On the 12 mm shaft of a drone motor, this ring keeps the aluminium rotor bell, which has a 13 mm bore, exactly 6 mm above the upper bearing and turns with both, at up to 3600 rpm. Below, it may touch only the bearing's inner ring, which is 15.8 mm across, and it passes a fixed lip with a 21 mm hole that stands 1.5 mm above the bearing. A screw in the shaft clamps bell, ring and bearings together with about 4 kN; 480 are needed a year.

The two ends want different diameters. At the bearing, 15 mm keeps the ring on the inner race and off the seal and outer ring. At the bell, 15 mm with a chamfered edge would leave only some 30 mm² of contact round the 13 mm bore, and 4 kN would press on the soft aluminium with about 130 MPa. So the ring steps out to 19 mm, which brings that down to about 30 MPa and gives the bell a broader seat to stand square on.

The step comes 2 mm up, just above the fixed lip, and even the wide part would pass the lip's hole.

It is turned from 6061, with a 12.1 mm bore that slides on the shaft. The length matters most, and the two faces must be parallel, or the bell would wobble; so after parting off, the ring is faced to 6 mm in a collet.

CAD program (build123d, mm):

```python
"""Hub spacer."""

from functools import cache
from build123d import *

B6901 = (12, 24, 6)
UPPER_BEARING_Z = 18.5
BELL_Z = 30.5
HUB_SPACER_Z = UPPER_BEARING_Z + B6901[2]
HUB_SPACER = [(12.1, 0), (15, 0, 0.3), (15, 2), (19, 2, 0.3), (19, BELL_Z - HUB_SPACER_Z, 0.3), (12.1, BELL_Z - HUB_SPACER_Z)]
ADD = Mode.ADD


def chamfered(profile):
    """A turned outline as (radius, z) points, with its chamfers worked in."""
    points, out = [Vector(p[0] / 2, p[1]) for p in profile], []
    for k, (p, row) in enumerate(zip(points, profile)):
        near = (points[k - 1], points[(k + 1) % len(points)])
        out += [p + (q - p).normalized() * row[2] for q in near] if len(row) > 2 else [p]
    return [(p.X, p.Y) for p in out]


def turned(profile, mode=ADD):
    with BuildSketch(Plane.XZ) as outline:
        Polygon(*chamfered(profile), align=None)
    revolve(outline.sketch, Axis.Z, mode=mode)


@cache
def make_hub_spacer():
    with BuildPart() as spacer:
        turned(HUB_SPACER)
    return spacer.part


result = make_hub_spacer()
```
